A ground steel rod, 27.96 mm in diameter, slides 18.9 mm through the floor of an aluminium air cylinder. This part guides it, keeps its O-ring in place and stops the piston.

Measure from the cylinder floor. A counterbore, 32.2 mm in diameter and 7 mm deep, is concentric with the rod. The O-ring, 28 x 2.5 mm, lies at its bottom and needs 3.3 mm of height. Three M3 threads are in the floor at radius 21 mm, 120° apart. The piston must stop 4 mm above the floor and lands with up to 7,070 N; its underside is hollowed to 54 mm in diameter there. Air at 6.9 bar presses from above. Expect grease and temperatures from −20 to 150 °C. The part must come out by hand for a seal change. We build 250 a year.

Steel sliding in grease, with a piston landing on top, suits phosphor bronze. Bore, pilot and flange are turned in one chucking so that the rod runs true to the counterbore.

The pilot is 3.7 mm long, which closes the seal's room and leaves it 3.3 mm. I make it a slip fit at 32.17 mm. A press fit would squeeze the bore onto the rod, would loosen when the aluminium grows more than the bronze, and could not be drawn by hand.

The flange is 4 mm thick, which sets the piston's stop, and 52 mm across, inside the piston's hollow. About 1,300 mm² of it meets the piston, so 7,070 N gives 5.4 MPa. The piston presses it onto the floor, and air reaches both its sides past the slip fit, so three M3 screws are enough to hold it. Their heads sink into 7.1 mm countersinks, below the stop face.

CAD program (FreeCAD, mm):

```python
"""Rod bush. Origin in the face that lies on the cylinder's floor."""

import math

import FreeCAD as App
import Part
from FreeCAD import Vector

EDGE = 0.3
OVERCUT = 10  # depth of the screw holes from the stop face, through the flange and on into the air
LAND_ANGLES = (0, 120, 240)
FLOOR_Z = 42.5  # this and GLAND_Z are heights from the body's outer face below the cylinder floor
ROD_D = 28
GLAND_D, GLAND_Z, GLAND_W = 32.2, 35.5, 3.3  # the rod seal's room; the same bore centres the bush
BUSH_SCREW_R = 21
FLANGE_D, FLANGE_T = 52, 4
BUSH_PLAY, BUSH_SINK_D = 0.03, 7.1
PILOT_L = FLOOR_Z - GLAND_Z - GLAND_W
M3_CLEAR_D = 3.4


def polar(radius, angle):
    """The point at this radius and angle."""
    a = math.radians(angle)
    return radius * math.cos(a), radius * math.sin(a)


BUSH_SCREWS = [polar(BUSH_SCREW_R, a) for a in LAND_ANGLES]


def half_section(*points):
    """A turned piece's outline as (radius, height)."""
    corners = [Vector(r, 0, z) for r, z in points]
    return Part.Face(Part.makePolygon(corners + corners[:1]))


inner_r, pilot_r, flange_r = ROD_D / 2, (GLAND_D - BUSH_PLAY) / 2, FLANGE_D / 2
bush = half_section(
    (inner_r + EDGE, -PILOT_L), (pilot_r - EDGE, -PILOT_L), (pilot_r, EDGE - PILOT_L), (pilot_r, 0),
    (flange_r - EDGE, 0), (flange_r, EDGE), (flange_r, FLANGE_T - EDGE), (flange_r - EDGE, FLANGE_T),
    (inner_r + EDGE, FLANGE_T), (inner_r, FLANGE_T - EDGE), (inner_r, EDGE - PILOT_L),
).revolve(Vector(0, 0, 0), Vector(0, 0, 1), 360)

down = Vector(0, 0, -1)
for x, y in BUSH_SCREWS:
    top = Vector(x, y, FLANGE_T)
    bush = bush.cut(Part.makeCylinder(M3_CLEAR_D / 2, OVERCUT, top, down))
    # 90 degree countersink: as deep as its radius
    bush = bush.cut(Part.makeCone(BUSH_SINK_D / 2, 0, BUSH_SINK_D / 2, top, down))

result = bush
Part.show(result)
```
